Wraps the mist generator of a disinfection robot and keeps its full tank from rocking when the robot stops.

Datum: the generator's axis, y backward, z up from the underside of the cradle floor.

- Generator: 304 wide, 228 deep. Its control panel, 150 wide at z = 52 to 158 in front, must stay open to the hand.
- Cradle floor: lips 24 high, outer faces at x = ±163.5 and y = 121.5. M3 threads at z = 14: in the sides at y = −82 and 58, in the back at x = ±50.
- Brackets to the frame: M5 screws through the sides at y = −63, z = 256.
- Rubber pads inside at x = ±118, z = 348: 2 mm thick in front, 7 behind, contact faces at y = ±114.5. Each front pad takes 40 N.
- The frame's uprights stand at x = ±216.
- Splashes of disinfectant.
- 600 a year.

The floor carries the weight, so this part only has to wrap and steady. One 1.5 mm steel sheet does it: laser cut, the rear corners rolled to 33 mm inside, the two front edges folded in, then powder coated against splashes. No seam is needed, because the front stays open.

That opening is 212 mm wide and clears the control panel by 31 mm a side. The front flanges that remain are 59 mm wide and carry the front pads. At 40 N a pad bends its flange about the fold with 1.8 N m; if 60 mm of height shares this, the sheet sees about 80 MPa.

The wrap is 362 mm high, so its edge ends 14 mm above the pads' centres. Holes are 4 mm for M3 and 6 mm for M5, because their positions add up across bends.

The part in CadQuery (millimetres):

```python
"""Cradle, in the product's frame: the generator's axis stands at y = 12, and the underside of the cradle floor lies at z = 238."""

import cadquery as cq

WIDE = {3: 4, 5: 6}  # clearance holes across bends
LEAN = 15
LOOP = cq.Location((0, -135, 303), (1, 0, 0), -LEAN)
MOUNT_Y = 30
MOUNT_FIRST = 206
MOUNT_PITCH = 76
MOUNT_COUNT = 7
MOUNTS = [MOUNT_FIRST + k * MOUNT_PITCH for k in range(MOUNT_COUNT)]
LOWER_MOUNT = MOUNTS[0]
CRADLE_HALF, CRADLE_FRONT, CRADLE_BACK, CRADLE_GAP, CRADLE_Z, CRADLE_TOP = 165, -106, 135, 106, 238, 600
CRADLE_T = 1.5
CRADLE_R = 2
CRADLE_REAR_R = 33
CRADLE_SCREW_Z, CRADLE_BACK_SCREWS, CRADLE_SIDE_SCREWS = 252, (-50, 50), (-70, 70)
CRADLE_NOTCH_X, CRADLE_NOTCH = 118, 8
STRUT_T = 2


def point(place, *xyz):
    """A point of a piece, in the product's frame."""
    return (place * cq.Location(xyz)).toTuple()[0]


STRUT_Y, STRUT_Z = point(LOOP, 0, MOUNT_Y, LOWER_MOUNT)[1:]
CRADLE_STRUT_Y = STRUT_Y + STRUT_T


def cradle_block(t):
    """The cradle's rounded plan, drawn in by t and raised to its full height."""
    return (
        cq.Workplane("XY", origin=(0, (CRADLE_FRONT + CRADLE_BACK) / 2, CRADLE_Z))
        .rect(2 * (CRADLE_HALF - t), CRADLE_BACK - CRADLE_FRONT - 2 * t)
        .extrude(CRADLE_TOP - CRADLE_Z)
        .edges("|Z and <Y")
        .fillet(CRADLE_R + CRADLE_T - t)
        .edges("|Z and >Y")
        .fillet(CRADLE_REAR_R + CRADLE_T - t)
    )


def cradle_notches():
    return (
        cq.Workplane("XZ", origin=(0, CRADLE_BACK, CRADLE_Z))
        .pushPoints([(-CRADLE_NOTCH_X, 0), (CRADLE_NOTCH_X, 0)])
        .rect(CRADLE_NOTCH, 2 * CRADLE_NOTCH)
        .extrude(CRADLE_T)
        .edges("|Y")
        .fillet(2)
    )


front_gap = cq.Workplane("XY", origin=(0, CRADLE_FRONT / 2, CRADLE_Z)).rect(2 * CRADLE_GAP, -CRADLE_FRONT).extrude(CRADLE_TOP - CRADLE_Z)

back_screws = (
    cq.Workplane("XZ", origin=(0, CRADLE_BACK, 0))
    .pushPoints([(x, CRADLE_SCREW_Z) for x in CRADLE_BACK_SCREWS])
    .circle(WIDE[3] / 2)
    .extrude(CRADLE_T)
)
side_screws = (
    cq.Workplane("YZ", origin=(-CRADLE_HALF, 0, 0))
    .pushPoints([(y, CRADLE_SCREW_Z) for y in CRADLE_SIDE_SCREWS])
    .circle(WIDE[3] / 2)
    .extrude(2 * CRADLE_HALF)
)
strut_holes = (
    cq.Workplane("YZ", origin=(-CRADLE_HALF, 0, 0))
    .center(CRADLE_STRUT_Y, STRUT_Z)
    .circle(WIDE[5] / 2)
    .extrude(2 * CRADLE_HALF)
)

cradle = (
    cradle_block(0)
    .cut(cradle_block(CRADLE_T))
    .cut(front_gap)
    .cut(cradle_notches())
    .cut(back_screws)
    .cut(side_screws)
    .cut(strut_holes)
)

result = cradle
```
